This frame is the structure of a sprung lid on a tabletop box. Millimetres from the box's centre; z from the table, y to the rear.

- Lower edge z 116.5, matching a body 254 x 280 with R800 sides and R60 corners.
- Top panel: 232 x 258, edge 2 thick, upper edge z 147; hollow crown, its underside rising from z 145, 7 inside the edge, to z 152 in the middle; peg 2.4 at (0, -125). Four 14.1 keys at y -114.5, pitch 24.5. Display 76 x 50 at y -59.
- Control board: 2.9 screws at (±46, -43), seat z 138.5, and (±25, -93), seat z 140.5.
- Inner cover: 2.9 screws at (±58, ±102), (±85, 0), seat z 133.5.
- Hinge axis y 141, z 125.5. Each side: pin 4 x 45 from x 10, its last 3 knurled to 4.2; keyed damper 12 x 12 ending at x 73; body eyes 4 thick at x 15.4, 49.6, 58.4.
- Springs: 605 N mm each, 1.8 wire leg at x ±46.3, z 129.3.
- Opens 100° onto stops at y 139.6.
- 20,000 a year; no paint.

Two springs twist this frame at its back edge whenever the lid is shut, so stiffness there decides the inside. It is an ABS moulding with 2.5 mm walls and a 2 mm deck, recessed for the panel.

Plates at x 11 and 54 carry each pin, and two rings hold each damper. A 1.4 mm brace runs under the deck from the outer hinge plate over a cover boss to the side wall. It leads the spring's moment into the lid's deep side instead of the thin deck. The deck's rear window is kept to 120 mm wide to leave room for both braces.

The pin slides in a 4.1 mm bore to a shoulder, and only its knurl grips. A 2.5 mm hole through the shoulder lets the pin be driven out for repair, pushing its damper out ahead of it. The left and right shoulders face each other only 18 mm apart, too close for a straight punch, so the first pin needs a cranked drift with a leg of about 10 mm, put in from the front with the lid open. A long punch through the empty bore then drives the second. The damper bores are 0.1 mm tight, as nothing else holds the dampers.

A hood covers the hinge; its flat heel meets the stops at 100°. Slides draw the bores from both ends.

CAD program (CadQuery, mm):

```python
"""Lid frame."""

from math import acos, atan2, cos, degrees, hypot, radians, sin, sqrt, tan
import cadquery as cq

WIDTH, DEPTH, BOW, CORNER = 254, 280, 800, 60
SEAM = 116
TOP = 147
SEAM_GAP = 0.5
EDGE = 0.4
WALL = 2.5
THIN = 2
DRAFT = 0.5
LID_ROWS = [(0, SEAM + SEAM_GAP), (1.2, 132), (4.3, TOP)]  # inset, height
PANEL_INSET = 11
PEG_Y, PEG_D = -125, 2.4  # sets the panel to the keys
LEDGE = 131.5
PILOT = 2.3
BOSS = 6.5
COVER_SCREWS = [(x, y) for x in (-58, 58) for y in (-102, 102)] + [(-85, 0), (85, 0)]
CONTROL_Y = -78
CONTROL_Z = 138.5
KEY_D = 14.2
KEY_PITCH = 24.5
KEY_Y = -114.5
KEYS = [(k - 1.5) * KEY_PITCH for k in range(4)]
SPINE_Y = -93
SPINE_SCREWS, REAR_SCREWS = [(-25, SPINE_Y), (25, SPINE_Y)], [(-46, -43), (46, -43)]
HINGE_Y = 141
HINGE_Z = 125.5
OPENING = 100
HINGE_PIN = 4
HOOD_R, KNUCKLE_R, KNUCKLE_T, HINGE_FRONT = 8.8, 5.5, 4, 128
LID_KNUCKLES, RIM_KNUCKLES = (11, 54), (15.4, 49.6)
PIN_SEAT = 10
PIN_BORE = HINGE_PIN + 0.1
KNOCK_OUT = 2.5
DAMPER_EYE = 58.4
DAMPER_RINGS = (62.8, 71)
DAMPER_D = 12
DAMPER_L = 12
HINGE_GRIP = 0.05  # of the lid on the dampers and the pins' knurls, a side
HOOD_END = DAMPER_RINGS[1]
HOOD_X = DAMPER_RINGS[1] + KNUCKLE_T / 2
STOP_Y = 139.6
WIRE = 1.8
WIND_R = 3.8
TURNS = 14.5
WIND_PITCH = 1.9
SEAT_T = 3
SPRING_X = sum(RIM_KNUCKLES) / 2
BRACE, BRACE_T = [(LID_KNUCKLES[1], HINGE_FRONT + 1), COVER_SCREWS[3], (WIDTH / 2, 6)], 1.4  # from the hinge over a boss to the lid's side
SIDES = (-1, 1)


def plan(inset, z):
    """The box's outline, inset from the seam: four bowed sides with round corners, at height z."""
    a, b = BOW - WIDTH / 2, BOW - DEPTH / 2  # from the middle to the centres of the bows
    span = hypot(a, b)
    reach = sqrt((BOW - CORNER) ** 2 - span**2 / 4) / span
    x, y = b * reach - a / 2, a * reach - b / 2  # centre of a round corner
    first, last = atan2(y, x + a), atan2(y + b, x)
    (sx, sy), (mx, my), (ex, ey) = [
        (x + (CORNER - inset) * cos(t), y + (CORNER - inset) * sin(t)) for t in (first, (first + last) / 2, last)
    ]
    right, back = WIDTH / 2 - inset, DEPTH / 2 - inset
    return (
        cq.Workplane("XY", origin=(0, 0, z))
        .moveTo(sx, -sy)
        .threePointArc((right, 0), (sx, sy))
        .threePointArc((mx, my), (ex, ey))
        .threePointArc((0, back), (-ex, ey))
        .threePointArc((-mx, my), (-sx, sy))
        .threePointArc((-right, 0), (-sx, -sy))
        .threePointArc((-mx, -my), (-ex, -ey))
        .threePointArc((0, -back), (ex, -ey))
        .threePointArc((mx, -my), (sx, -sy))
        .close()
    )


def rib(x, y, w, d, root, tip):
    """A block, w x d at its root, drafted toward its tip."""
    plane = cq.Plane((x, y, root), (1, 0, 0), (0, 0, tip - root))
    return cq.Workplane(plane).rect(w, d).extrude(abs(tip - root), taper=DRAFT)


def brace(start, end, thickness, root, tip):
    """A rib from one place to another."""
    dx, dy = end[0] - start[0], end[1] - start[1]
    length = hypot(dx, dy)
    return (
        rib(length / 2, 0, length, thickness, root, tip)
        .rotate((0, 0, 0), (0, 0, 1), degrees(atan2(dy, dx)))
        .translate((start[0], start[1], 0))
    )


def post(x, y, d, root, tip):
    """A round boss, d across at its tip."""
    high = abs(tip - root)
    return cq.Workplane(
        obj=cq.Solid.makeCone(
            d / 2 + high * tan(radians(DRAFT)), d / 2, high, cq.Vector(x, y, root), cq.Vector(0, 0, tip - root)
        )
    )


def rod(d, start, end):
    way = cq.Vector(*end) - cq.Vector(*start)
    return cq.Workplane(cq.Plane(start, normal=way)).circle(d / 2).extrude(way.Length)


def lid_form(inset, top):
    """The lid's form, inset from its outside and cut off at top."""
    form = cq.Workplane(obj=cq.Solid.makeLoft([plan(lean + inset, z).val() for lean, z in LID_ROWS]))
    if top < TOP:
        form = form.intersect(cq.Workplane("XY").box(2 * WIDTH, 2 * DEPTH, top, centered=(True, True, False)))
    return form


LEG_SEATS = [(side * (SPRING_X + end * TURNS * WIND_PITCH / 2), end) for side in SIDES for end in SIDES]  # x, lower or upper leg; the springs are a handed pair


def knuckle_slab(x, root, tip):
    """The drafted thickness of a hinge plate."""
    return rib(x, HINGE_Y, KNUCKLE_T, 60, root, tip)


def knuckle(x, root, tip, radius, web):
    """A hinge plate: an eye on the axis, and a web with these corners."""
    eye = (
        cq.Workplane("YZ", origin=(x - KNUCKLE_T, HINGE_Y, HINGE_Z))
        .transformed(rotate=(0, 0, 150))
        .circle(radius)
        .extrude(2 * KNUCKLE_T)
    )
    plate = cq.Workplane("YZ", origin=(x - KNUCKLE_T, 0, 0)).polyline(web).close().extrude(2 * KNUCKLE_T)
    return eye.union(plate).intersect(knuckle_slab(x, root, tip))


def damper_case(play, start, end):
    """The damper's barrel with its key underneath, along x."""
    r, key = DAMPER_D / 2 + play, 1 + play
    low = sqrt(r**2 - key**2)
    return (
        cq.Workplane("YZ", origin=(start, 0, 0))
        .moveTo(key, -low)
        .threePointArc((0, r), (-key, -low))
        .lineTo(-key, -r - 1)
        .lineTo(key, -r - 1)
        .close()
        .extrude(end - start)
    )


def pin_bore():
    """The lid's bore for a hinge pin, and the hole through which it is pushed out again."""
    return rod(PIN_BORE, (PIN_SEAT, 0, 0), (HOOD_X, 0, 0)).union(rod(KNOCK_OUT, (PIN_SEAT - 2, 0, 0), (PIN_SEAT, 0, 0)))


def hinge_ends(right):
    """A shape about the hinge's axis, and its mirror image."""
    return right.union(right.mirror("YZ")).translate((0, HINGE_Y, HINGE_Z))


def leg_notch(x, end):
    """The seat of a hinge spring's leg, open away from the rib."""
    return rib(x, HINGE_FRONT + 1, WIRE + 0.8, 6, HINGE_Z, HINGE_Z + end * (WIND_R + WIRE / 2))


def window(y, width, depth, corner):
    """A rounded opening through the deck."""
    return (
        cq.Workplane("XY", origin=(0, y, deck))
        .rect(width, depth)
        .extrude(THIN)
        .edges("|Z")
        .fillet(corner)
    )


land, deck = TOP - THIN, TOP - 2 * THIN
frame = lid_form(0, TOP).faces(">Z").edges().fillet(1.5)

# hood over the hinge
half = acos((STOP_Y - HINGE_Y) / HOOD_R)
hood_start, hood_mid, hood_end = [
    (HINGE_Y + HOOD_R * cos(t), HINGE_Z + HOOD_R * sin(t))
    for t in (radians(OPENING) - half, radians(OPENING), radians(OPENING) + half)
]
hood = (
    cq.Workplane("YZ", origin=(-HOOD_END, 0, 0))
    .moveTo(*hood_start)
    .threePointArc(hood_mid, hood_end)
    .close()
    .extrude(2 * HOOD_END)
)
frame = (
    frame.union(hood)
    .cut(lid_form(WALL, land))
    .cut(rod(2 * (HOOD_R - THIN), (-HOOD_END, HINGE_Y, HINGE_Z), (HOOD_END, HINGE_Y, HINGE_Z)))
    .cut(rib(0, HINGE_Y - 3, 2 * HOOD_END, 12, SEAM, HINGE_Z + 5))
    .union(plan(PANEL_INSET - EDGE - THIN, deck).extrude(THIN + 1))
)

for side in SIDES:
    for x, radius in zip(LID_KNUCKLES + DAMPER_RINGS, (KNUCKLE_R, HOOD_R - 1, HOOD_R - 0.5, HOOD_R)):
        wall = (DEPTH - WALL - x * x / BOW) / 2
        web = [(HINGE_Y - 3, HINGE_Z - 4), (HINGE_Y + 4, HINGE_Z), (HINGE_Y + 7, HINGE_Z + 2), (HINGE_Y + 4, HINGE_Z + 6.5),
               *[(wall - lean, min(z, land + 0.5)) for lean, z in LID_ROWS[1:]], (HINGE_FRONT - 0.2, land + 0.5), (HINGE_FRONT, HINGE_Z + 1)]
        frame = frame.union(knuckle(side * x, land + 1, SEAM, radius, web))
    frame = frame.union(
        rib(side * SPRING_X, HINGE_FRONT + SEAT_T / 2, LID_KNUCKLES[1] - LID_KNUCKLES[0], SEAT_T, land + 0.5, HINGE_Z + 2.5)
    )  # spring seat
    path = [(side * x, y) for x, y in BRACE]  # takes the springs' moment to the side wall
    for start, end in zip(path, path[1:]):
        frame = frame.union(brace(start, end, BRACE_T, land + 0.5, LEDGE + THIN + 0.5).intersect(lid_form(WALL / 2, TOP)))

frame = frame.cut(plan(PANEL_INSET - EDGE, land).extrude(THIN))
for x, end in LEG_SEATS:
    if end > 0:
        frame = frame.cut(leg_notch(x, end))
frame = frame.cut(hinge_ends(pin_bore()))
frame = frame.cut(hinge_ends(damper_case(-HINGE_GRIP, DAMPER_EYE, HOOD_X + DAMPER_L)))

for x, y in COVER_SCREWS:
    frame = frame.union(post(x, y, BOSS, deck, LEDGE + THIN))
for x, y in COVER_SCREWS:
    frame = frame.cut(rod(PILOT, (x, y, LEDGE), (x, y, deck - 1)))
for screws, seat in ((SPINE_SCREWS, CONTROL_Z + THIN), (REAR_SCREWS, CONTROL_Z)):
    for x, y in screws:
        frame = frame.union(post(x, y, BOSS, TOP + 0.5, seat)).cut(rod(PILOT, (x, y, seat), (x, y, TOP + 1)))
frame = frame.union(post(0, 0, 4, land, TOP + 0.5))  # gate stub

holes = (
    cq.Workplane("XY", origin=(0, 0, deck))
    .pushPoints([(x, KEY_Y) for x in KEYS])
    .circle(KEY_D / 2 + 1)
    .pushPoints([(0, PEG_Y)])
    .circle(PEG_D / 2 + 0.1)
    .extrude(THIN)
)
frame = (
    frame.cut(holes)
    .cut(window(CONTROL_Y + 19, 76, 50, 5))  # window for the display
    .cut(window(55, 120, 80, 15))
)

result = frame
```
